- Keeps fingers and grit off the electronics of a toy truck.
- Datum: flat roof of the battery bay z 0, 74.5 wide, rear edge y 53.1, with two notches for the battery hatch's tongues, x ±21.6 to ±32.4, from y 49.1 rearward, open to the tub below; y runs rearward from the circuit board's middle.
- Board: 68 x 28, underside z 6.5. Its 1.3 mm aerial rises at (31, -6.8).
- Battery leads emerge at (-30.3, 30).
- Drive motor: along y at z 18.2. Terminals from y 12.2, plastic end 26.7 across from y 17.2 to 22.7, then a hot steel can.
- Steering motor enters from the front: 20.1 wide, top z 24, terminals to y -15.5. Its deck, 53 wide, z 6.5 to 8.3, ends at y -15.4. Its lid, 25 wide and up to z 26.2, ends at y -19.1 at its foot and -20.3 at its top.
- Centre shaft: 3 mm, turns along y at x 0, z 2, through the whole room.
- Under the deck a wall of the tub shuts the front: 54.4 wide, y -19.2 to -17.8, top z 6.3, with gaps 3.8 wide for the shaft and 6 wide for the power switch's two 1.1 mm leads.
- Two ribs of the tub cradle the drive motor's plastic end: y 20.2 to 21.6, x ±3 to ±13.5, top z 12.5.
- Posts at (±26, 40), top z 6.5, take 2.6 mm screws.
- Free room: z up to 34, x ±45.
- 100,000 a year.

Terminals, board and battery leads all need covering, but the drive motor's steel can must stay in the air. So the cover is a box 74 mm wide with a recess from y 22 rearward, 33 mm wide, in which the can lies open. The box ends 0.7 mm before the steel begins, and only the motor's plastic end passes through the ABS, with 0.5 mm over its upper half. Below its middle the opening runs straight down to the roof, so that the cover can be lowered over the motor. The tub's cradle shuts most of that, but for about 2 mm at the sides and the 6 mm in which the centre shaft turns.

That end stands higher than the rest, so a round tunnel rises over it while the roof elsewhere stays at z 26.7. The two wings beside the recess cover the leads and reach the screw posts. The screws sit at the bottom of deep wells, on a 1.8 mm floor, so short ones do.

An opening in the front takes the deck and the steering motor's end. Above the deck the steering lid stands before it, with a slit between them that widens from 0.2 mm at the lid's foot to 2.2 mm at the top of the opening; under the deck the tub's wall shuts it, but for the gaps of the shaft and the switch's leads. In the roof, a 3 mm hole passes the aerial. Walls are 1.5 mm, moulded, with leaning ends for release.

The wings end at y 48.8, short of the roof's rear edge. If they covered the roof to its edge, the two notches would let grit in under them, each through 10.7 x 4 mm. So their rear walls stand on whole roof, 0.3 mm ahead of the notches, and still clear the screw wells by 1.6 mm.

The front isn't shut under the deck: above the switch's leads the gap in the tub's wall stays open, 6 mm wide and over 4 mm high. The cover can't reach below the deck, so the tub must change before its mould is made: a gap of 1.5 mm, in which one lead lies above the other.

The part in build123d (millimetres):

```python
"""Top cover. Here z counts from the ground, 35.5 below the brief's z 0; x and y are the brief's."""

import functools
import math
from build123d import *

SIDES, DOWN = (1, -1), (0, 0, -1)
DRIVE_Z = 37.5  # centre shaft and differentials
DRAFT = 1
WALL = 1.8
SKIN = 1.5  # wall of the cover
CLEAR = 2.9
CORNER_R, ROOT_R = 0.8, 0.5  # inside corners between walls, half a wall; roots of ribs, bosses and ears
BAY_ROOF = 33.9
BAY_WALL = 1.6
DECK_Z = 42
AERIAL_PAD = (31, -6.8)
TOP_X, TOP_Y, TOP_HEIGHT, TOP_SCREW = 37, (-19.3, 48.8), 62.2, (26, 40)  # cover of the board and the drive motor's terminals; it ends ahead of the roof's notches
RECESS = (16.6, 22)  # the cover leaves the motor's can in the draught: half width and front of its recess
MOTOR_PINION, MAIN_GEAR = (0.6, 12, 42, 0.3, 7), (0.6, 42, 12, -0.3, 5)
MOTOR_Z = DRIVE_Z + MOTOR_PINION[0] * (MOTOR_PINION[1] + MAIN_GEAR[1]) / 2
MOTOR_380 = dict(d=27.7, flats=None, body=37.8, cap=5.5, tabs=5, shaft=2.3, reach=12, boss=10, boss_h=2)
END_CAP = MOTOR_380["d"] - 1  # the motor's plastic end, which alone comes near the ABS
STEER_Z = 52
MOTOR_130 = dict(d=20.1, flats=15.1, body=25, cap=5, tabs=3, shaft=2, reach=9, boss=6.1, boss_h=1.6)


def plane(axis, at):
    """The plane across an axis; its coordinates are the other two, in the order x, y, z."""
    return {"x": Plane.YZ.offset(at), "y": Plane.XZ.offset(-at), "z": Plane.XY.offset(at)}[axis]


def way(axis):
    return Vector(*(float(axis == a) for a in "xyz"))


def outline(points, radius=0):
    with BuildSketch() as sketch:
        Polygon(*(points if sum(a[0] * b[1] - b[0] * a[1] for a, b in zip(points, [*points[1:], points[0]])) > 0 else points[::-1]), align=None)
        if radius:
            fillet(sketch.vertices(), radius)
    return sketch.face()


def oblong(u0, u1, v0, v1, radius=0):
    return outline([(u0, v0), (u1, v0), (u1, v1), (u0, v1)], radius)


def both_sides(half):
    return [*half, *((-u, v) for u, v in reversed(half) if u)]


def prism(axis, face, start, end, draft=0):
    """A face or a list of corners drawn along an axis; it narrows toward the end by the draft."""
    face = plane(axis, start) * (outline(face) if isinstance(face, list) else face)
    solid = Solid.extrude(face, way(axis) * (end - start))
    if not draft:
        return solid
    walls = [f for f in solid.faces() if abs(f.normal_at().dot(way(axis))) < 0.5]
    return solid.draft(walls, Plane(face.center(), z_dir=way(axis) * (end - start)), draft)


def rod(start, end, d, draft=0):
    """A round rod, d across at its start."""
    run = Vector(end) - Vector(start)
    at = Plane(start, z_dir=run)
    return Solid.make_cone(d / 2, d / 2 - run.length * math.tan(math.radians(draft)), run.length, at) if draft else Solid.make_cylinder(d / 2, run.length, at)


def post(x, y, z0, z1, d, draft=0):
    return rod((x, y, z0), (x, y, z1), d, draft)


def creases(shape, inside, least=20):
    """The inside or the outside corners of a shape: the edges at which its faces turn by more than so many degrees."""
    met, found = {}, ShapeList()
    for face in shape.faces():
        for edge in face.edges():
            normal = face.normal_at(edge @ 0.5)
            if edge in met and normal.get_angle(met[edge]) > least and (normal.cross(met[edge]).dot(edge % 0.5) < 0) == inside:
                found.append(edge)
            met[edge] = normal
    return found


def within(edges, x=None, y=None, z=None):
    """The edges that lie wholly in these ranges."""
    ranges = [(k, sorted(span)) for k, span in enumerate((x, y, z)) if span]
    return [e for e in edges if all(low - 0.01 < tuple(e @ t)[k] < high + 0.01 for k, (low, high) in ranges for t in (0, 0.5, 1))]


def rounded(solid, radius, rim):
    """A box or the room in it, with its outside corners rounded but for those at the height of its rim."""
    edges = creases(solid, False)
    return solid.fillet(radius, [e for e in edges if not within([e], z=(rim, rim))])


@functools.cache
def top_hull(depth):
    """The top cover, or the room under it: a box whose ends lean in, with a tunnel over the drive motor's end and a recess round its can."""
    base, top, (front, back) = BAY_ROOF + BAY_WALL, TOP_HEIGHT - depth, (TOP_Y[0] + depth, TOP_Y[1] - depth)
    lean = lambda z: (z - base) * math.tan(math.radians(3))
    ends = lambda start, z: prism("x", [(start, base), (back, base), (back - lean(z), z), (start + lean(z), z)], -TOP_X, TOP_X)
    section = both_sides([(TOP_X - depth, base), (TOP_X - depth - 0.6, top - 5 + 0.4 * depth), (TOP_X - 5.6 - 0.4 * depth, top)])
    outer, inner = CORNER_R + SKIN - depth, CORNER_R + depth
    tunnel = Solid.make_cylinder(END_CAP / 2 + 0.6 + SKIN - depth, 30, Plane((0, 0, MOTOR_Z), x_dir=DOWN, z_dir=(0, 1, 0))) & ends(10 + depth, 75)
    box = (prism("y", section, *TOP_Y) & ends(front, top)) + tunnel.fillet(outer, tunnel.edges().sort_by(Axis.Y)[:1])
    box -= prism("z", oblong(-RECESS[0] - depth, RECESS[0] + depth, RECESS[1] - depth, TOP_Y[1] + 10, inner), base, 75, -3)
    return rounded(box.fillet(inner, creases(box, True)), outer, base)


def top_hollow():
    """The room under the top cover, with the ways for the deck, the steering motor and the drive motor in its ends."""
    base, bore, y = BAY_ROOF + BAY_WALL, END_CAP + 1.2, RECESS[1]
    front = both_sides([(28, base), (27.5, DECK_Z + WALL + 0.3), (11.8, DECK_Z + WALL + 0.3), (11, STEER_TOP + 0.5)])
    return [top_hull(SKIN), prism("y", front, TOP_Y[0] - 1, TOP_Y[0] + 4), rod((0, y - 5, MOTOR_Z), (0, y + 1, MOTOR_Z), bore - 0.2),
            prism("y", both_sides([(bore / 2 + 0.9, base), (bore / 2 - 0.05, MOTOR_Z)]), y - 5, y + 1)]


def top_wells():
    return [post(s * TOP_SCREW[0], TOP_SCREW[1], DECK_Z + WALL, TOP_HEIGHT + 1, 5.6, -DRAFT) for s in SIDES]


STEER_TOP = STEER_Z + MOTOR_130["flats"] / 2

with BuildPart() as cover:
    add(top_hull(0))
    add(top_hollow(), mode=Mode.SUBTRACT)
    add([post(s * TOP_SCREW[0], TOP_SCREW[1], DECK_Z, TOP_HEIGHT - 0.5, 8, -DRAFT) for s in SIDES])
    fillet(within(creases(cover.part, True), y=(RECESS[1] + 5, TOP_Y[1])), ROOT_R)
    add([*top_wells(), *(post(s * TOP_SCREW[0], TOP_SCREW[1], DECK_Z, DECK_Z + WALL, CLEAR) for s in SIDES),
         post(*AERIAL_PAD, TOP_HEIGHT - 4, TOP_HEIGHT + 1, 3)], mode=Mode.SUBTRACT)

result = cover.part
```
